Beside each motor of a spraying drone there is a hatch to the speed controller's set-up socket. It needs a cover that a dealer can remove; 2,400 a year.

Coordinates from the rotor's axis, on the 4 mm aluminium lid:
- Hatch: centred at x -65, 12 mm along x and 24 mm along y.
- M3 threads in the lid at x -62, y ±22, for screws 6 mm long.
- The lid ends at x -76 and y ±28. Screw heads of 5.7 mm diameter stand at x -71, y ±23.
- The motor's bell, 104 mm in diameter, turns at up to 4,500 rpm from 5 mm above the lid upward. Nothing may touch it, and the cover's screws should be shielded from it.
- Blades pass at least 45 mm above the lid.
- Spray, dust, a hose every evening; the motor warms the lid. The speed controller is encapsulated to IPX7.

The cover sits within millimetres of a spinning bell, on a warm lid, so it must keep its shape. Glass-filled PA6 does, and moulds well in 2 mm walls.

It is a hood 36 mm wide and 16 mm high. The outer end stops at x -75, within the lid. The inner end is a hollow curve of 54 mm radius about the rotor's axis, which follows the bell at 2 mm. Inside, the hood clears the whole hatch. Its rim lies on the lid without a gasket: it keeps off the jet, and the encapsulated controller stands the water that seeps in.

A flange 9 mm wide and 2 mm thick runs out to both screws, clear of the lid's own screw heads. Through 2 mm of flange, a 6 mm screw still uses the lid's full 4 mm. On the flange's inner edge a sloping gusset stands between each screw and the bell.

Walls taper by 2° so that the hood leaves its core. Corners are R4 outside and R2 inside, the roof's edge R3 and R1, to keep the wall even.

The model, in CadQuery:

```python
"""Lead shroud. Covers the hatch over the controller's set-up socket; a gusset shields each screw from the bell."""

import cadquery as cq

SIDES = (-1, 1)  # left, right
CLEAR = {3: 3.4, 4: 4.5, 5: 5.5, 6: 6.6}  # clearance holes, ISO 273
SHROUD_X = -62
SHROUD = (26, 36, 16)
SHROUD_WALL = 2
SHROUD_GAP = 2
SHROUD_SCREWS = [(-62, s * 22) for s in SIDES]
CORNER_R, ROOF_R = 4, 3  # outside radii of the hood, in plan and round the roof; inside they are one wall less
BELL_D = 104


def shroud_body(inset):
    """Its inner end follows the bell."""
    length, width, height = SHROUD
    plan = (
        cq.Sketch()
        .push([(SHROUD_X, 0)])
        .rect(length - 2 * inset, width - 2 * inset)
        .reset()
        .circle(BELL_D / 2 + SHROUD_GAP + inset, mode="s")
        .reset()
        .vertices()
        .fillet(CORNER_R - inset)
        .reset()
    )
    return (
        cq.Workplane("XY")
        .placeSketch(plan)
        .extrude(height - inset, taper=2)
        .faces(">Z")
        .edges()
        .fillet(ROOF_R - inset)
    )


x, y = SHROUD_SCREWS[1]
reach = y + SHROUD[2] / 2 + 1  # where the 45 degree slopes meet the base plane
slopes = (
    cq.Workplane("YZ")
    .polyline([(-reach, 0), (reach, 0), (0, reach)])
    .close()
    .extrude(BELL_D, both=True)
)
gusset = (
    cq.Workplane("XY", origin=(x + 4.5, 0, 0))
    .rect(SHROUD_WALL, 2 * y + 9)
    .extrude(SHROUD[2] - 2, taper=1)
    .intersect(slopes)
    .cut(cq.Workplane("XY").box(BELL_D * 2, SHROUD[1] - 2 * SHROUD_WALL, BELL_D))
)
flange = (
    cq.Workplane("XY", origin=(x, 0, 0))
    .rect(9, 2 * y + 8)
    .extrude(SHROUD_WALL)
    .edges("|Z")
    .fillet(2)
    .faces(">Z")
    .workplane(origin=(0, 0, 0))
    .pushPoints(SHROUD_SCREWS)
    .hole(CLEAR[3])
)

result = shroud_body(0).union(gusset).union(flange).cut(shroud_body(SHROUD_WALL))
```
